The end covers of a robot's electronics box are bent from 2 mm aluminium sheet, and each needs two inner bands: one level with its top edge, as a land for the lid's foam gasket, and one 10 mm above its foot, to back a foam strip that seals against the floor. Seen from above and measured from the box's centre, the cover's outside is 480 mm wide up to 327 mm, then tapers straight to 364 mm at 410 mm, with 2 mm inside bend radii; upright foam strips fill each side from 320 to 330 mm. The gasket covers the zone from 1 to 8 mm inside the outer skin, a camera plate reaches up to 4 mm below the cover's top edge, and 200 bands a year are needed.

One shape serves both places, because the cover has the same outline at its top and its foot. The band is laser-cut flat from 2 mm aluminium 5052, the cover's own alloy, so that it can be welded in and coated with it.

Its outer edge follows the cover's inner face. The corners are rounded to 3 mm, more than the 2 mm inside the bends, so the band sits against the flats and doesn't ride up on a bend. Both ends stop at 330 mm, where they back the upright foam strips. Their corners are rounded to 1 mm, which leaves a notch almost 2 mm long between seal, land and the cover's wall. On the upper band the weld must fill it and be dressed flush, or spray can get in there under the gasket.

The gasket needs only the first 6 mm of the band. The full width is 16 mm, which also stiffens the long, thin edge of the cover against being pushed in. At 2 mm thick the upper band stays clear of the camera plate.

The model, in build123d:

```python
"""Cap rib. Two are welded into each cap: the upper one is the deck gasket's land from wall to wall, the lower one backs the seal."""

import math
from build123d import *

UP = (0, 0, 1)
BOX_X = 240
BOX_Y = 410
BOX_T = 2
BEVEL_X, BEVEL_Y = 58, 83
PAN_Y = 322
CAP_SEAL, SEAL_SQUEEZE = (10, 6), 2  # the edges of the pan's floor and walls press into it
CAP_RIB_W = 16
CAP_RIB_END = PAN_Y - SEAL_SQUEEZE + CAP_SEAL[0]


def outline(points, r=0):
    face = Face(Wire.make_polygon([(x, y, 0) for x, y in points]))
    face = face if face.normal_at().Z > 0 else -face
    return face.fillet_2d(r, face.vertices()) if r else face


def bevelled(x, y, bx, by):
    """The corners of a rectangle with its four corners cut off."""
    return [(bx - x, -y), (x - bx, -y), (x, by - y), (x, y - by), (x - bx, y), (bx - x, y), (-x, y - by), (-x, by - y)]


def box_outline(inset, r=0):
    """The box's plan, so far inside its skin."""
    slope = math.atan2(BEVEL_Y, BEVEL_X)
    bx, by = BEVEL_X - inset * (1 - math.tan(slope / 2)), BEVEL_Y - inset * (1 - math.tan(math.pi / 4 - slope / 2))
    return outline(bevelled(BOX_X - inset, BOX_Y - inset, bx, by), r)


def cap_lining(width, end, r):
    """A band along the inside of a cap, as far as y = -end."""
    with BuildSketch() as s:
        add(box_outline(BOX_T, r))
        add(box_outline(BOX_T + width, r), mode=Mode.SUBTRACT)
        with Locations((0, -end)):
            Rectangle(2 * BOX_X, BOX_Y, align=(Align.CENTER, Align.MAX), mode=Mode.INTERSECT)
    return s.face()


band = cap_lining(CAP_RIB_W, CAP_RIB_END, 1.5 * BOX_T)
with BuildPart() as p:
    extrude(band.fillet_2d(1, band.vertices().group_by(Axis.Y)[-1]), BOX_T, UP)

result = p.part
```
